- Shows a controller the zero position of a slow output shaft by breaking the beam of a slotted optical sensor.
- Datum: the shaft's axis and the end face of its hub.
- Hub: 22 mm across; M2.5 threads 7.2 mm below the axis, 3.5 mm to each side. A 10 mm shaft comes out of its middle.
- Sensor: fixed, pointing at the axis. Looking at the hub's face with its threads below the axis, at zero the sensor is straight below the axis on the tilting shaft and straight to the left of it on the other. Its 3 mm gap runs from 1 mm behind the hub's face to 2 mm in front of it. The gap is open from 12 to 17.5 mm from the axis.
- The flag turns inside a 35 mm bore.
- One shaft tilts ±22° about zero, the other makes full turns. The same flag serves both, and on the tilting one the signal should tell on which side of zero it stands.
- Two per machine, 2,000 a year.

The flag only has to be flat, thin and opaque, so I cut it by laser from 0.9 mm galvanised sheet, with no bend and no coating.

- It lies flat on the hub's face. That puts it in the 3 mm gap with about 1 mm free on each side.
- The middle is a 22 mm disc, matching the hub, with a 10.6 mm hole round the shaft.
- The blade has a radius of 16.5 mm. It reaches 4.5 mm into the sensor and stays 1 mm from both the gap's end and the 35 mm bore.
- The blade covers a quarter turn, and one of its straight edges marks zero. The tilting shaft moves only 22° to each side, so the beam is broken on one side of zero and free on the other.
- Two 2.9 mm holes take the M2.5 screws.

CAD program (CadQuery, mm):

```python
"""Home flag."""

import math

import cadquery as cq

CLEAR = {2.5: 2.9, 3: 3.4, 4: 4.5}
COVER_T = 0.91
SEAM = 0.3
OUTPUT_D = 10
NECK_D = 22
FLAG_R, FLAG_SCREWS = 16.5, [(-3.5, -7.2), (3.5, -7.2)]

mid = -FLAG_R * math.sqrt(0.5)

flag = (
    cq.Workplane("XY")
    .lineTo(-FLAG_R, 0)
    .threePointArc((mid, mid), (0, -FLAG_R))
    .close()
    .extrude(COVER_T)
    .union(cq.Workplane("XY").circle(NECK_D / 2).extrude(COVER_T))
    .faces(">Z")
    .workplane(origin=(0, 0, 0))
    .hole(OUTPUT_D + 2 * SEAM)
    .pushPoints(FLAG_SCREWS)
    .hole(CLEAR[2.5])
)

result = flag
```
